An underwater vehicle's welded aluminium frame needs a beam across its stern, one at floor level and one at deck level. It joins two side rails, 100 mm high, whose inner faces are 1,330 mm apart, and a plate is welded along its top. A plastic fender 15 mm thick and 70 mm high lies on its aft face, held by three M8 screws at mid-height, 100, 665 and 1,230 mm from the starboard end. The beam takes knocks from the ship's side through that fender. It works in sea water down to 3,000 m and must neither trap air on the way down nor hold water on deck. Build 24 a year.

A sealed beam would have to withstand 30 MPa, so this one floods. I saw it from 100 x 100 mm box in 6061-T6, which matches the rails' height and welds to them with square ends. Its length is the full 1,330 mm.

The 8 mm wall gives the M8 fender screws more than six threads, so no inserts or nuts are needed inside a closed section. Two 12 mm holes in the underside, 60 mm from the ends, let water in and out. Two more in the forward face let the air escape. Their centres lie 34 mm above mid-height, so their upper edges come within 2 mm of the inner ceiling and almost no air stays behind. All holes are drilled in one jig after sawing.

The part in FreeCAD (millimetres):

```python
"""Stern member, drawn on end: z runs from its starboard end to port, x points aft and y up."""

import FreeCAD as App
import Part
from FreeCAD import Vector

X = Vector(1, 0, 0)
Y = Vector(0, 1, 0)


def spaced(count, first, last):
    return [first + (last - first) * k / (count - 1) for k in range(count)]


BOX, WALL, INNER_R = 100, 8, 1  # box section: side, wall and inner corner radius
INSIDE = 665  # half the clear width between the rails
FLOOD_HOLE, VENT_UP = 12, 34
FENDER_END = 20
STERN_FENDER_L = 2 * (INSIDE - FENDER_END)
STERN_FENDER_HOLES = spaced(3, 80, STERN_FENDER_L - 80)


def rounded_bar(side, radius, length):
    bar = Part.makeBox(side, side, length, Vector(-side / 2, -side / 2, 0))
    return bar.makeFillet(radius, [e for e in bar.Edges if e.BoundBox.ZLength > length / 2])


def box_section(length):
    outer = rounded_bar(BOX, WALL + INNER_R, length)
    return outer.cut(rounded_bar(BOX - 2 * WALL, INNER_R, length))


def drill(piece, bores):
    """Drills and taps the open part."""
    return piece.cut([Part.makeCylinder(d / 2, WALL, at, along) for at, along, d in bores])


def flood_holes(length, side=1):
    return [(Vector(0, side * BOX / 2, z), Y * -side, FLOOD_HOLE) for z in (60, length - 60)]


def member_holes(under):
    """A level member floods from below, where y has the sign of under, and vents high on its -x side."""
    return flood_holes(2 * INSIDE, under) + [(Vector(-BOX / 2, -under * VENT_UP, z), X, FLOOD_HOLE) for z in (150, 2 * INSIDE - 150)]


def side_taps(places, half=BOX / 2):
    return [(Vector(half, 0, z), X * -1, 8) for z in places]


STERN_MEMBER_HOLES = side_taps([FENDER_END + z for z in STERN_FENDER_HOLES]) + member_holes(-1)
length = 2 * INSIDE

piece = box_section(length)
result = drill(piece, STERN_MEMBER_HOLES)
Part.show(result)
```
